- Two limbs of a robot arm meet with a 7.5 mm gap, through which a spanner tightens their screws. This part then fills the gap and rubs on the limb that turns against it.
- Datum: the end face of the turning housing, a flat ring from 111 to 118.4 mm diameter.
- At 7.5 mm below it lies the other limb's rim. A 111.9 mm flange stands 1.5 mm above this rim and has to carry the part round. In a notch of the rim sits the flange's M3 locating screw, whose 5.7 mm button head stands 0.15 mm above the rim, close against the flange.
- Screw heads inside the gap reach out to 108.2 mm diameter.
- A rubber band is stretched over the part. It has a shoulder 1.7 mm below the datum, to press upward, and free bores of 112.9 mm below the shoulder and 114 mm above it.
- It must go on and come off sideways, with both limbs in place.
- Motion: 150°/s, 175° each way, dry.
- 4,500 a year.

Dry rubbing at 2.6 rad/s x 57 mm = 0.15 m/s suits acetal, which slides without grease and springs back after bending. It is injection moulded.

The ring has to pass sideways round a limb, so a 1.5 mm slit cuts it once. Its wall is 1.1 mm, and 1.6 mm at the top. Even bent straight it would stretch by only 1.6 / (2 x 57) = 1.4%, so a fitter can open it by hand.

It is 7 mm high and ends 0.5 mm above the other limb's rim. A ring of the full 7.5 mm would leave no play for the tolerances of the gap, and the locating screw's head would cut 0.15 mm into its lower edge. This one clears the head by 0.35 mm and still grips 1 mm of the flange. The bore at the lower end is 111.8 mm, slightly under the flange's 111.9 mm, so the band clamps it there and it turns with the flange.

The top 2 mm steps out to 115.2 mm. The underside of this step is 2 mm below the datum and the band's shoulder wants to sit at 1.7 mm, so the rubber pushes the ring up against the housing. The sides taper slightly to leave the mould.

The part in CadQuery (millimetres):

```python
"""Large sliding ring. The datum, the turning housing's end face, lies at z = -60.5, and the other limb's rim below it at z = -68."""

import cadquery as cq

nose = -60.5
gap, land = 7.5, 2
spigot_r = 56
RING_SLIT = 1.5
RING_PLAY = 0.5  # from the other limb's rim up to the ring, which clears the locating screw's head

low, high = nose - gap + RING_PLAY, nose
sliding_ring_section = [
    (spigot_r - 0.1, low),
    (spigot_r + 1, low),
    (spigot_r + 1.06, high - land),
    (spigot_r + 1.6, high - land),
    (spigot_r + 1.6, high),
    (spigot_r, high),
]

slit = cq.Workplane("XY").box(6, RING_SLIT, 3 * gap).translate((-spigot_r, 0, nose))

result = (
    cq.Workplane("XZ")
    .polyline(sliding_ring_section)
    .close()
    .revolve(360, (0, 0, 0), (0, 1, 0))
    .cut(slit)
)
```
